This propeller both filters the water and drives a pool robot: 9.6 m³/h at 2,800 rpm, taking no more than 0.075 N m, with 5.5 N of thrust from the jet behind it.

Datum: the 9 mm washer on the shaft's shoulder, positive downstream. From there the shaft is 4 mm across with a flat 0.5 mm deep. Its M4 thread runs from 13 to 22 mm and takes a 0.8 mm washer and a 5 mm lock nut. The duct's bore is 56.6 mm from 5 mm onward. Upstream, a fixed 20 mm nose ends at -6.5 mm, and guide vanes skewed by 25° swirl the water against the rotation. The motor can give 0.23 N m at a stall. Fine sand gets through. We build 80,000 a year.

Between a 22 mm drum and the duct's wall the water has about 2,140 mm², so it moves at 1.25 m/s, or 27 mm for each turn. Because it arrives swirling against the blades, their leading edge must be finer than that, and I take a pitch of 21 mm. The camber raises it to 47 mm at the trailing edge, to do the work and take the swirl out.

Three blades of 90° each cover most of the circle without overlapping, so they can be moulded with a parting that steps along them. They are 2 mm thick in the middle and 1 mm at the edges, 55 mm across, with 0.8 mm at the tips.

The drum carries on the line of the nose upstream and keeps water from running back near the axis. It is hollow, with a 12 mm hub inside, so no lump of plastic sinks. The hub is 15 mm long, so its washer clamps it over the start of the thread. A flat in its bore takes the torque. Glass-filled PP is stiff and doesn't swell.

The part in build123d (millimetres):

```python
"""Propeller."""

import functools
import math
from build123d import *

PIN_DRAFT = 0.6
SHAFT_NECK = 4
SHAFT_FLAT = 0.5
PROP_D = 55
PROP_HUB = (12, 15)
BLADES = 3
BLADE_ARC = 90
BLADE_Z = 5
PROP_PITCH, BLADE_T, BLADE_EDGE = (21, 47), 2, 1  # cambered blades: the pitch at the leading and at the trailing edge
DRUM_D, DRUM_T = 22, 2  # a hollow drum round the hub, in line with the fixed nose upstream, keeps the water from running back there
PROP_WAIST = 8  # where the two core pins of its bore meet


def tan(degrees):
    return math.tan(math.radians(degrees))


def polar(r, degrees):
    return r * math.cos(math.radians(degrees)), r * math.sin(math.radians(degrees))


def turned(profile, at=Plane.XY, arc=360):
    """A profile of (radius, height) or (radius, height, corner radius), revolved about the normal of a plane."""
    with BuildPart() as body:
        with BuildSketch(Plane.XZ) as section:
            Polygon(*[p[:2] for p in profile], align=None)
            for p in profile:
                if len(p) == 3:
                    fillet(section.vertices().sort_by_distance((p[0], p[1], 0))[0], p[2])
        revolve(axis=Axis.Z, revolution_arc=arc)
    return body.part.moved(Location(at))


def post(x, y, z0, z1, d, draft=1.0):
    """A boss or a cored hole: d across at z1, growing toward its root at z0."""
    return turned([(0, z0), (d / 2 + abs(z1 - z0) * tan(draft), z0), (d / 2, z1), (0, z1)], Plane((x, y, 0)))


def around(shape, count, start=0):
    return [shape.rotate(Axis.Z, start + 360 * k / count) for k in range(count)]


def blade_sweep(outer, floor=None):
    """One blade, thinnest at its edges; or, with a floor, a flared block from that height up to the blade's middle."""
    sections, root, (first, last) = [], DRUM_D / 2 - DRUM_T / 2, PROP_PITCH
    for k in range(9):
        along = k / 8
        z = BLADE_Z + (first + (last - first) * along / 2) * along * BLADE_ARC / 360
        half = (BLADE_EDGE + (BLADE_T - BLADE_EDGE) * 4 * along * (1 - along)) / 2
        low, high, flare = (z - half, z + half, 0) if floor is None else (floor, z, (z - floor) * tan(4))
        aside = flare * (2 * along - 1)
        section = Wire.make_polygon([(root, aside, low), (outer + flare, aside, low), (outer, 0, high), (root, 0, high)])
        sections.append(section.rotate(Axis.Z, BLADE_ARC * (along - 0.5)))
    return Solid.make_loft(sections)


@functools.cache
def make_propeller():
    with BuildSketch() as plan:
        with BuildLine():
            tip = ThreePointArc(polar(PROP_D / 2, 1 - BLADE_ARC / 2), (PROP_D / 2, 0), polar(PROP_D / 2, BLADE_ARC / 2 - 1))
            Polyline(tip @ 1, (0, 0), tip @ 0)
        make_face()
        fillet(plan.vertices().group_by(Axis.X)[-1], 7)
    with BuildPart() as blade:
        add(blade_sweep(PROP_D / 2 + 1))
        extrude(plan.face(), amount=PROP_HUB[1] + 1, both=True, mode=Mode.INTERSECT)
    with BuildPart() as pad:  # under a blade the drum's draft runs the other way
        add(blade_sweep(DRUM_D / 2 + 1, floor=0))
        add(post(0, 0, PROP_HUB[1], -1, DRUM_D + 0.6), mode=Mode.INTERSECT)
    hub, drum, deep = PROP_HUB[0] / 2, DRUM_D / 2 - DRUM_T, PROP_HUB[1] - DRUM_T
    lean = deep * tan(1)
    with BuildPart() as propeller:
        add([post(0, 0, 0, PROP_HUB[1], DRUM_D), *around(pad.part, BLADES), *around(blade.part, BLADES)])
        add(turned([(hub - lean, 0), (drum + lean, 0), (drum, deep, 1), (hub, deep, 1)]), mode=Mode.SUBTRACT)
        with BuildSketch(Plane.XY.offset(PROP_WAIST)):
            Circle(SHAFT_NECK / 2 + 0.02)
            with Locations((0, SHAFT_NECK / 2 - SHAFT_FLAT + 0.07)):
                Rectangle(6, 2, align=(Align.CENTER, Align.MIN), mode=Mode.SUBTRACT)
        extrude(amount=PROP_HUB[1], both=True, taper=-PIN_DRAFT, mode=Mode.SUBTRACT)
    return propeller.part


result = make_propeller()
```
